- Function: holds the upper end of a screw jack's nut above the deck of a transportable machine.
- Datum: the jack's upright axis at the deck's top face. The nut is a steel cylinder of 40 mm diameter that ends 80 mm above the deck.
- A second piece ties the same nut to the deck: a plate 150 x 80 x 10 mm, centred on the axis. The joint between nut and plate must stay reachable.
- The deck is 5 mm steel. Tubes stiffen it from below: two lie from 125 to 225 mm to the left and right of the axis, and a third begins 40 mm in front of it.
- Room: anchor holes begin 51 mm in front of the axis; the handwheel comes down to 190 mm above the deck.
- Load: the jack pushes the nut upward with up to 6 kN.
- 80 a year, used in rain.

Right at the nut no tube stiffens the deck, so the nut needs a beam from the left tube to the right one. I take box tube 80 x 80 x 3 mm in S235, sawn to 450 mm. The ends then stand over the tubes, and the top wall holds the nut 80 mm above the deck, which steadies it against leaning.

The lower half is cut away over 350 mm. That leaves two end posts of 50 mm and a 40 mm high opening, where the plate lies and the nut can be welded to it. A 40.25 mm hole in the top takes the nut.

If the beam carried everything on free ends, 6,000 × 350 / 4 = 525 N m would give about 240 MPa at the lower edges beside the hole, just over the yield of 235 MPa. So it relies on its welded posts and on the plate, which takes a share.

CAD program (build123d, mm):

```python
"""Jack bridge. The origin lies on the jack's axis, 40 mm above the deck's top face; z points up."""

from build123d import *

LOW = (Align.CENTER, Align.CENTER, Align.MIN)
TUBE_WALL = 3
TUBE_R = 6
JACK_HOLE = 40.25
BRIDGE_L, BRIDGE, BRIDGE_SPAN, BRIDGE_CLEAR = 450, 80, 350, 40


def box_tube(w, h, length):
    with BuildPart() as tube:
        with BuildSketch(Plane.YZ):
            RectangleRounded(w, h, TUBE_R)
            RectangleRounded(w - 2 * TUBE_WALL, h - 2 * TUBE_WALL, TUBE_R - TUBE_WALL, mode=Mode.SUBTRACT)
        extrude(amount=length / 2, both=True)
    return tube.part


with BuildPart() as bridge:
    add(box_tube(BRIDGE, BRIDGE, BRIDGE_L))
    Hole(JACK_HOLE / 2)
    with Locations((0, 0, -BRIDGE / 2)):
        Box(BRIDGE_SPAN, BRIDGE, BRIDGE_CLEAR, align=LOW, mode=Mode.SUBTRACT)

result = bridge.part
```
